Hand grip for the two control levers of a boat seat; 20,000 a year, two to a seat.

The datum is the point on the lever's straight end where the grip begins.
- The lever is a 6 mm hardened steel rod. It ends 70 mm from the datum.
- A 2.5 mm hole crosses the rod 60 mm from the datum, parallel to the axis on which the lever turns.
- The driver finds the grip by feel under the seat and lifts it with the fingers, at right angles to that hole. Normal force is up to 65 N; a careless pull is 100 N, about 84 mm from the datum.
- The grip must not twist on the rod or come off, with wet hands or in the sun.
- One design must serve both levers, which sit on opposite sides of the seat.

Serving both sides means the grip has to be the same on its two faces, so I make it symmetrical about its middle plane. It is polypropylene, moulded straight over the rod; the plastic that fills the cross hole locks it on, with no screw or glue to fail.

A flat blade 3.6 mm thick widens to about 30 mm, which gives the fingers a broad face. A spine covers the rod, growing from 8.6 to 11.6 mm thick. At 68 mm a raised band tells the hand where the pad begins, and it covers the rod's tip.

The pad runs on to 96 mm. It is 8 mm thick at its edges, with a panel sunk in each face, so there is no thick lump to shrink. Beyond the rod the plastic stands alone: 100 N × 12 mm = 1200 N mm. The 3.6 mm panel by itself, over 24 mm of width, would see 1200 / 52 mm³ = 23 MPa, and polypropylene yields near 30. In the sun, at 60 °C, it yields nearer 18, and there the pad needs its 8 mm edges. Counting 2.5 mm of each, the section is (24 × 3.6³ + 5 × 8³) / 12 / 4 = 77 mm³, and the stress 1200 / 77 = 16 MPa.

The model, in CadQuery:

```python
"""Grip."""

from math import radians, tan
import cadquery as cq

ROD_D = 6
CROSS_HOLE = 2.5
LOCK_ARM = 10.5
GRIP_L, GRIP_W, GRIP_T, GRIP_HOLD, GRIP_KEY = 96, 30, 3.6, 70, 60
BAND_X, BAND_L, PAD_T = 68, 3.6, 8


def lean(height, angle):
    return height * tan(radians(angle))


def block(x0, x1, y0, y1, z0, z1, radius, draft):
    """A round-cornered block that has these sizes at z0 and narrows toward z1."""
    height = abs(z1 - z0)
    profile = cq.Sketch().rect(x1 - x0, y1 - y0).vertices().fillet(radius + lean(height, draft))
    plane = cq.Plane(((x0 + x1) / 2, (y0 + y1) / 2, z0), (1, 0, 0), (0, 0, z1 - z0))
    return cq.Workplane(plane).placeSketch(profile).extrude(height, taper=draft)


def grip_insert():
    """The end of a lever, as it lies in its grip."""
    cross_hole = (
        cq.Workplane("XZ", origin=(GRIP_KEY, 0, 0))
        .circle(CROSS_HOLE / 2)
        .extrude(ROD_D, both=True)
    )
    return (
        cq.Workplane("YZ", origin=(GRIP_HOLD, 0, 0))
        .circle(ROD_D / 2)
        .extrude(-GRIP_HOLD - LOCK_ARM)
        .cut(cross_hole)
    )


def grip_body():
    w, pad = GRIP_W / 2, BAND_X + BAND_L

    # blade
    blade_outline = (
        cq.Sketch()
        .polygon([
            (1.5, -3), (9, -12.5), (BAND_X + 1, -w + 0.5),
            (BAND_X + 1, w - 0.5), (9, 12.5), (1.5, 3), (1.5, -3),
        ])
        .vertices(">>X[1]")
        .fillet(14)
    )
    blade = (
        cq.Workplane("XY")
        .placeSketch(blade_outline)
        .extrude(GRIP_T / 2)
        .faces(">Z").edges().fillet(1.4)
    )

    # thumb pad with a sunk panel
    thumb_outline = (
        cq.Sketch()
        .polygon([
            (BAND_X + 1, -w), (GRIP_L, -w + 0.5), (GRIP_L, w - 0.5),
            (BAND_X + 1, w), (BAND_X + 1, -w),
        ])
        .vertices(">X")
        .fillet(10)
    )
    panel = block(
        pad - 0.3, GRIP_L - 2.6, 3 - w, w - 3, PAD_T / 2 + 0.1, GRIP_T / 2, 1.5, 15
    ).intersect(
        block(0, GRIP_L - 2.4, 2.8 - w, w - 2.8, PAD_T / 2 + 0.1, GRIP_T / 2 - 1, 6.5, 15)
    )
    thumb = (
        cq.Workplane("XY")
        .placeSketch(thumb_outline)
        .extrude(PAD_T / 2, taper=5)
        .faces(">Z").edges().fillet(1.2)
        .cut(panel)
    )
    half = blade.union(thumb)

    # spine over the rod
    spine = (
        cq.Workplane("YZ")
        .ellipse(9 / 2, 8.6 / 2)
        .workplane(offset=14)
        .ellipse(13 / 2, 10.6 / 2)
        .workplane(offset=BAND_X + 1 - 14)
        .ellipse(17 / 2, 11.6 / 2)
        .loft(ruled=True)
    )

    band = (
        cq.Workplane("YZ", origin=(BAND_X, 0, 0))
        .slot2D(GRIP_W + 4.5, PAD_T + 4.6)
        .extrude(BAND_L)
        .faces("<X or >X").edges().fillet(1.6)
    )
    return half.union(half.mirror("XY")).union(spine).union(band)


result = grip_body().cut(grip_insert())
```
